Removable back of a terminal cabinet, also carrying its push handle. Datum: floor's underside, mid-width; sizes in mm.

- Opening: 497 between side walls; roof underside at z 1,079 at the rear edge.
- Flat sealing ring, facing rearward, 24 inside the rear edge; its opening is 430 wide, z 56 to 1,043. A hollow gasket on this part, 20 wide and 30 high, needs a quarter squeeze.
- M6 screws: through the side walls 13 from the rear edge, z 396, 696 and 996; into the floor's rim at x ±75 and ±215, z 18.
- Hand access: fuse and isolator, z 240 to 330. Driver access: screen screws, x ±50; the driver slopes up forward by 30 degrees and crosses the back at z 764 to 880.
- An 80 mm vent (71.5 hole pitch) at z 996; antenna, M12, at x -110, z 1,006.
- Handle feet at x ±170, z 666: 250 N forward, or 500 N down, on a bow 185 behind the back. A 2.5 mm steel channel, 420 long, 142 high and 42 deep, is welded inside behind them, z 578 to 720.
- Chock tray: M6 at x ±70, z 83.
- A hinged door with its own gasket shuts the hand access. A cover with its own seal shuts the driver access, on eight M4 standoffs in 7.1 holes at x ±68 and ±204, z 730 and 928.
- Clinch studs: M5 for the earth lead at x -170, z 126; M4 for a cable clip at x -165, z 966.
- IP54. 60 a year.

A seal that must run round four corners wants one flat face, so the back is a single sheet, 1.5 mm 304, laser-cut and folded. Its inner face lies 22.5 mm from the sealing ring, which squeezes the 30 mm gasket by a quarter.

Side flanges 22 mm deep slide between the walls with 0.25 mm a side and hold M6 clinch nuts in 8.7 mm holes. At both ends of each flange, a 60 mm lip bends inward by 30 degrees. It guides the back in and stops on the ring, so the squeeze does not depend on the screws.

The top edge folds in by 20 mm for stiffness. The bottom stays flat as a skirt over the floor's rim.

A 410 x 360 mm hatch, z 218 to 578, serves the fuse and isolator. A second window, z 749 to 909, lets a straight driver reach the screen's screws. Solid sheet between them takes the handle's feet. 500 N on the bow makes 500 x 0.185 = 92.5 N m, too much for 1.5 mm sheet alone, so the welded channel backs it. Hatch, window, vent, antenna hole and the chock tray's screw holes all lie inside the gasket's ring, so the vent needs a louvre and filter that keep water out, and each of the others a seal of its own.

The part in build123d (millimetres):

```python
"""Rear frame. The origin lies at the foot of its outer face, 6 above the floor's underside; y points rearward.

Heights named _Z count from the ground, which lies 204 below the floor's underside.
"""

import math
from build123d import *

SHEET = 1.5
BEND_R = 2
RELIEF = 2
CLEAR = {3: 3.4, 4: 4.5, 5: 5.5, 6: 6.6, 8: 9}  # clearance holes by thread
CLINCH = {4: (5.4, 7.9, 2), 6: (8.7, 11, 4)}  # clinch nuts: hole, body, height
WIDTH = 500
DEPTH = 440
INSIDE = WIDTH / 2 - SHEET
EAVE_Z, SLOPE = 1373, 11.5  # the roof's underside over the front wall
BAY_FLANGE = 20
FRAME_SCREW_IN = 13
FRAME_SCREW_Z = (600, 900, 1200)
FRAME_FLANGE, FRAME_FLANGE_Z, FRAME_GAP, FRAME_Z, FRAME_FIT = 22, 244, 5.5, 210, 0.25
FRAME_LIP, FRAME_LIP_ANGLE, FRAME_LIP_L, FRAME_LIP_RELIEF = 11, 30, 60, 4  # at both ends of each flange; they lead it in between the walls and stop on the sealing ring
LAND_IN = 24
SKIRT_SCREW_X, SKIRT_SCREW_Z = (-215, -75, 75, 215), 222
DOOR_Z = 602
HATCH_W, HATCH_H, HATCH_R = 410, 360, 12
COVER_Z = 1033
WINDOW_H = 160
COVER_SCREWS = [(x, s * 99) for x in (-204, -68, 68, 204) for s in (-1, 1)]
COVER_STANDOFF_D = 7.1
VENT_Z = (500, 1200)
VENT_D = 76
FAN_PITCH = 71.5
FRAME_CLIP = (-165, 1170)
FRAME_EARTH = (-170, 330)
ANTENNA_X = -110
ANTENNA_Z = 1210
ANTENNA_STUD = 12
CHOCK_Z = 262
CHOCK_SCREWS = 140
CHOCK_SCREW_UP = 25
FORWARD = Location(Plane.XZ)
SIDES = (-1, 1)


def tan(degrees):
    return math.tan(math.radians(degrees))


def roof_z(y):
    return EAVE_Z - y * tan(SLOPE)


TRAY_SCREWS = [(s * CHOCK_SCREWS / 2, CHOCK_Z + CHOCK_SCREW_UP) for s in SIDES]
FRAME_TOP = roof_z(DEPTH) - FRAME_GAP


def folded(points, t=SHEET, r=BEND_R):
    """The section of a bent sheet: points trace one face, and the metal lies to the left of them."""
    face = [Vector(p) for p in points]
    ways = [(b - a).normalized() for a, b in zip(face, face[1:])]
    lefts = [Vector(-w.Y, w.X) for w in ways]
    back = [p + (a + b) * (t / (1 + a.dot(b))) for p, a, b in zip(face, lefts[:1] + lefts, lefts + lefts[-1:])]
    with BuildSketch(mode=Mode.PRIVATE) as section:
        Polygon(*face, *back[::-1], align=None)
        for a, b, p, q in zip(ways, ways[1:], face[1:], back[1:]):
            inner, outer = (q, p) if a.cross(b).Z > 0 else (p, q)
            fillet(section.vertices().sort_by_distance(inner)[0], r)
            fillet(section.vertices().sort_by_distance(outer)[0], r + t)
    return section.sketch


def channel(width, height, t=SHEET, r=BEND_R):
    return folded([(-width / 2, height), (-width / 2, 0), (width / 2, 0), (width / 2, height)], t, r)


def vent_holes():
    with BuildSketch(mode=Mode.PRIVATE) as holes:
        Circle(VENT_D / 2)
        with GridLocations(FAN_PITCH, FAN_PITCH, 2, 2):
            Circle(CLEAR[4] / 2)
    return holes.sketch


top = FRAME_TOP - FRAME_Z
half = INSIDE - FRAME_FIT
flat = half - BEND_R - SHEET
foot, head = FRAME_FLANGE_Z - FRAME_Z, top - 2 * RELIEF
knee = LAND_IN - Vector(FRAME_LIP, 0).rotate(Axis.Z, FRAME_LIP_ANGLE).X
root, notch = knee - RELIEF, FRAME_LIP_L + FRAME_LIP_RELIEF
lips = [[(s * half, root), (s * half, knee), Vector(s * half, knee) + Vector(0, FRAME_LIP).rotate(Axis.Z, s * FRAME_LIP_ANGLE)][::s] for s in SIDES]
with BuildPart() as frame:
    with BuildSketch(Plane.XY.offset(foot)):
        add(channel(2 * half, FRAME_FLANGE), rotation=180)
    extrude(amount=head - foot)
    with Locations((0, -root, foot), (0, -root, head - notch)):
        Box(WIDTH, FRAME_FLANGE, notch, align=(Align.CENTER, Align.MAX, Align.MIN), mode=Mode.SUBTRACT)
    with BuildSketch(Plane.XY.offset(foot), Plane.XY.offset(head - FRAME_LIP_L)):
        for lip in lips:
            add(folded(lip), rotation=180)
    extrude(amount=FRAME_LIP_L)
    with BuildSketch(Plane.YZ):
        add(folded([(0, 0), (0, top), (-BAY_FLANGE, top)]))
    extrude(amount=flat, both=True)
    Box(2 * half, SHEET, foot - RELIEF, align=(Align.CENTER, Align.MAX, Align.MIN))  # the skirt over the floor's rim
    with BuildSketch(Plane(Pos(0, 0, -FRAME_Z) * FORWARD)):
        with Locations(*[(s * flat, FRAME_FLANGE_Z - RELIEF / 2) for s in SIDES]):
            SlotOverall(2 * RELIEF, RELIEF)
        with Locations((0, DOOR_Z)):
            RectangleRounded(HATCH_W, HATCH_H, HATCH_R)
        with Locations((0, COVER_Z)):
            RectangleRounded(HATCH_W, WINDOW_H, HATCH_R)
            with Locations(*COVER_SCREWS):
                Circle(COVER_STANDOFF_D / 2)
        with Locations((0, VENT_Z[1])):
            add(vent_holes())
        with Locations(*[(x, SKIRT_SCREW_Z) for x in SKIRT_SCREW_X], *TRAY_SCREWS):
            Circle(CLEAR[6] / 2)
        with Locations((ANTENNA_X, ANTENNA_Z)):
            Circle(ANTENNA_STUD / 2 + 0.25)
        with Locations(FRAME_EARTH):
            Circle(5 / 2)  # M5 clinch stud
        with Locations(FRAME_CLIP):
            Circle(4 / 2)  # M4 clinch stud
    extrude(amount=SHEET, mode=Mode.SUBTRACT)
    with BuildSketch(Plane.YZ):
        with Locations(*[(-FRAME_SCREW_IN, z - FRAME_Z) for z in FRAME_SCREW_Z]):
            Circle(CLINCH[6][0] / 2)
    extrude(amount=WIDTH, both=True, mode=Mode.SUBTRACT)

result = frame.part
```
